A parallel gripper on a robot picks small pieces out of machines, and needs long, slim fingers. Each product has two, so 6,000 are made a year. The datum is the end face of the gripper's body, with y toward the tip and x = 0 in the plane where the closed fingers meet.

- Jaw: a flat mounting face 22 mm wide, with a shoulder at y = 5 and two M4 threads at x = 11.35, y = 11 and y = 22. It ends at y = 28.
- The tip must reach at least 120 mm beyond the gripper's body.
- A rubber pad, 24 × 8 × 2 mm, is glued on near the tip and must meet its partner before metal does.
- Grip force: 40 N at the pad. Flex there under 0.05 mm.
- The tip enters gaps of 6 mm between pieces, and has to guide a slightly misplaced piece in.
- Oil and chips; frequent exchange.

Nearly all of this shape is one flat outline, so it is laser cut from 8 mm 6061-T6 plate. Only the tip's two faces are milled, and two 4.5 mm holes drilled. Tumbling takes off the sharp edges, and anodising protects it from wear.

The finger runs from the jaw's shoulder to y = 126. It stands on edge to the grip force: 22 mm deep, 8 mm thick. From the outer screw to the middle of the pad is 84 mm, so 40 N gives 40 × 84 / 645 mm³ = 5 MPa and about 0.02 mm of flex.

The pad lies in a step 1.7 mm deep and stands 0.3 mm proud. The step's ends stand 0.5 mm clear of the pad, and keep it from creeping along the finger.

The last 8 mm are thinned by 1.5 mm on each face, to 5 mm, and so fit the 6 mm gap. A bevel of 2 × 3.5 mm on the gripping edge leads pieces in.

CAD program (FreeCAD, mm):

```python
"""Finger. The end face of the gripper's body, the brief's y = 0, lies at y = 214 here; x is the brief's, and z runs through the thickness."""

import math
import FreeCAD as App
import Part
from FreeCAD import Vector

CLEARANCE = {3: 3.4, 4: 4.5, 5: 5.5, 6: 6.6, 8: 9, 10: 11}
GRIPPER_END = 214
FINGER_TIP = 340
FINGER_W = 22
FINGER_T = 8
FINGER_SCREWS = (225, 236)
FINGER_LIP, FINGER_LEAD_IN, PAD_L, PAD_T, PAD_PROUD = (8, 1.5), 2, 24, 2, 0.3  # lip: long, and thinner on each face; the rubber pads

FINGER_ROOT, FINGER_X, PAD_END = GRIPPER_END + 5, PAD_PROUD + 0.05, FINGER_TIP - FINGER_LIP[0]
FINGER_CUTS = [*[Part.makeCylinder(CLEARANCE[4] / 2, FINGER_T, Vector(FINGER_X + FINGER_W / 2, y, 0)) for y in FINGER_SCREWS],
               *[Part.makeBox(FINGER_W + 24, 20, FINGER_LIP[1], Vector(-12, PAD_END, z)) for z in (0, FINGER_T - FINGER_LIP[1])]]


def finger_flat():
    back, step, bevel = FINGER_X + FINGER_W, FINGER_X + PAD_T - PAD_PROUD, FINGER_LEAD_IN / math.tan(math.radians(30))
    points = [(FINGER_X, FINGER_ROOT), (back, FINGER_ROOT), (back, FINGER_TIP), (FINGER_X + FINGER_LEAD_IN, FINGER_TIP), (FINGER_X, FINGER_TIP - bevel),
              (FINGER_X, PAD_END + 0.5), (step, PAD_END + 0.5), (step, PAD_END - PAD_L - 0.5), (FINGER_X, PAD_END - PAD_L - 0.5)]
    return Part.Face(Part.makePolygon([Vector(x, y, 0) for x, y in points + points[:1]]))


finger = finger_flat().extrude(Vector(0, 0, FINGER_T))
for tool in FINGER_CUTS:
    finger = finger.cut(tool)

result = finger.removeSplitter()
Part.show(result)
```
